Aerials at the tail of a quadcopter need a holder that survives being bent in a crash. It sits between two decks 27 mm apart, on two upright posts of 5 mm diameter, 20 mm between centres; it goes on from above before the upper deck closes over it. The datum is the point midway between the posts, on the lower deck. The video aerial has an SMA bulkhead connector for a 6.5 mm hole, facing aft, with its nut and cable on the frame's side. The receiver's aerials are in tubes of 3 and 5.5 mm that lie crosswise, at least 15 mm behind the posts. It must not rattle or need screws. Production is 2,000 a year.

TPU bends and springs back, and it grips the posts by itself, so no screws are needed. It is injection moulded, with the pull along the posts. A slide from the frame's side forms the recess, the SMA hole and the cable slot, and side cores form the holes in the ears, whose 0.3 mm inner chamfers spring off the cores.

Two sleeves, 8.5 mm across at mid-height, push over the posts. Each bore is cored from both ends, 4.75 mm at the waist and just under 5 mm at the mouths, so it holds the 5 mm post from end to end. The sleeves are 27.2 mm high, so the upper deck squeezes them by 0.2 mm and stops any rattle.

A bridge between them carries the 6.5 mm SMA hole, 17.5 mm up, in a 2 mm wall. A recess 10.9 mm wide, open to the frame, takes the nut, and a slot below it passes a cable.

Two ears, 5 mm thick, reach 31 mm aft. Each has a 5.5 mm hole at 21 mm and a 3 mm hole at 27.4 mm, chamfered on both faces to lead the tubes in.

The part in CadQuery (millimetres):

```python
"""Antenna bracket."""

from math import radians, tan
import cadquery as cq

GAP = 27  # clear height between the plates
BRACKET_POST = (10, 126.7)
SLEEVE_D, SLEEVE_DRAFT = 8.5, 0.5
SLEEVE_H = GAP + 0.2  # squeezed by the top plate
SLEEVE_BORE, SLEEVE_LEAD_IN = 4.75, 0.3  # at its waist: a push fit on the standoff from end to end
EAR_X, EAR_T, EAR_CORNER_R = 11.3, 5, 1.5
EAR = [(0, 0.6), (29.4, 0.6), (31, 2.9), (30.6, 6.2), (28.2, 8.3), (18.8, 9.3), (16.3, 6.6), (0, 6.6)]
EAR_HOLES, EAR_HOLE_CHAMFER = ((21, 4.8, 5.5), (27.4, 4.3, 3)), 0.3
BRIDGE_W, BRIDGE_WALL, RECESS_W = 14, 2, 10.9
BRIDGE = [(-1.5, 0), (3.3, 0), (3.5, 5.5), (8.4, 9), (5.2, SLEEVE_H), (-1.5, SLEEVE_H)]
BRIDGE_SILL = 7
COAX_Z, COAX_SLOT = 3.2, (4.4, 3)
SMA_Z, SMA_D = 17.5, 6.5  # SMA bulkhead


def both_sides(*points):
    return [(side * x, y) for x, y in points for side in (1, -1)]


def mirrored(half):
    """A closed outline from its right half."""
    return half + [(-x, y) for x, y in reversed(half) if x]


def turned_about_x(profile):
    return cq.Workplane("XY").polyline(profile).close().revolve(360, (0, 0, 0), (1, 0, 0))


def bracket_recess():
    """The open front of the bridge, where the antenna's nut and coax lie."""
    (front, _), _, knee, chin, crown, _ = BRIDGE
    lean = (chin[0] - crown[0]) / (crown[1] - chin[1])
    back = lambda z: chin[0] - lean * (z - chin[1]) - BRIDGE_WALL
    top, wide = SLEEVE_H - BRIDGE_WALL, RECESS_W / 2
    plan = (
        cq.Workplane("XY")
        .polyline(mirrored([(wide, front - 1), (wide - 0.2, chin[0])]))
        .close()
        .extrude(SLEEVE_H)
    )
    return (
        cq.Workplane("YZ")
        .polyline([(front - 1, BRIDGE_SILL), (knee[0] - 1, BRIDGE_SILL + 0.1), (back(chin[1] + 1), chin[1] + 1),
                   (back(top), top - 0.1), (front - 1, top)])
        .close()
        .extrude(wide, both=True)
        .intersect(plan)
    )


def bracket_bridge_holes():
    return (
        cq.Workplane("XZ")
        .pushPoints([(0, COAX_Z)])
        .slot2D(*COAX_SLOT, 90)
        .pushPoints([(0, SMA_Z)])
        .circle(SMA_D / 2)
        .extrude(SLEEVE_D, both=True)
    )


def bracket_ear(side):
    high = max(z for _, z in EAR)
    lean = high * tan(radians(SLEEVE_DRAFT))
    drafted = (
        cq.Workplane("XZ", origin=(side * EAR_X, 0, 0))
        .polyline(mirrored([(EAR_T / 2, 0), (EAR_T / 2 - lean, high)]))
        .close()
        .extrude(2 * EAR[2][0], both=True)
    )
    return (
        cq.Workplane("YZ", origin=(side * EAR_X, 0, 0))
        .polyline(EAR)
        .close()
        .extrude(EAR_T, both=True)
        .edges("|X")
        .filter(lambda e: e.Center().y > 1 and e.Center().z > high / 2)
        .fillet(EAR_CORNER_R)
        .intersect(drafted)
    )


def bracket_ear_holes(side):
    """Countersunk on both faces."""
    inner, outer = side * (EAR_X - EAR_T / 2), side * (EAR_X + EAR_T / 2)
    holes = cq.Workplane("XY")
    for y, z, d in EAR_HOLES:
        hole = turned_about_x([(inner, 0), (inner, d / 2 + EAR_HOLE_CHAMFER), (inner + side * EAR_HOLE_CHAMFER, d / 2),
                               (outer - side * EAR_HOLE_CHAMFER, d / 2), (outer, d / 2 + EAR_HOLE_CHAMFER), (outer, 0)])
        holes = holes.add(hole.translate((0, y, z)))
    return holes


def sleeve_bore():
    """Cored from both ends to a waist in the middle, with a lead-in at each mouth."""
    r, half = SLEEVE_BORE / 2, SLEEVE_H / 2
    mouth = r + half * tan(radians(SLEEVE_DRAFT))
    return (
        cq.Workplane("XZ")
        .polyline([(0, 0), (mouth + SLEEVE_LEAD_IN, 0), (mouth, SLEEVE_LEAD_IN), (r, half),
                   (mouth, SLEEVE_H - SLEEVE_LEAD_IN), (mouth + SLEEVE_LEAD_IN, SLEEVE_H), (0, SLEEVE_H)])
        .close()
        .revolve(360, (0, 0, 0), (0, 1, 0))
    )


lean = SLEEVE_H * tan(radians(SLEEVE_DRAFT))
sleeves = both_sides((BRACKET_POST[0], 0))
bridge_draft = (
    cq.Workplane("XY", origin=(0, BRIDGE[0][0] + BRIDGE_W / 2, 0))
    .rect(BRIDGE_W, BRIDGE_W)
    .extrude(SLEEVE_H, taper=SLEEVE_DRAFT)
)
bracket = (
    cq.Workplane("YZ")
    .polyline(BRIDGE)
    .close()
    .extrude(BRIDGE_W / 2, both=True)
    .intersect(bridge_draft)
)
sleeve = cq.Workplane(obj=cq.Solid.makeCone(SLEEVE_D / 2 + lean / 2, SLEEVE_D / 2 - lean / 2, SLEEVE_H))
for x, y in sleeves:
    bracket = bracket.union(sleeve.translate((x, y, 0)))
for side in (1, -1):
    bracket = bracket.union(bracket_ear(side)).cut(bracket_ear_holes(side))
bracket = bracket.cut(bracket_recess()).cut(bracket_bridge_holes())
for x, y in sleeves:
    bracket = bracket.cut(sleeve_bore().translate((x, y, 0)))

result = bracket
```
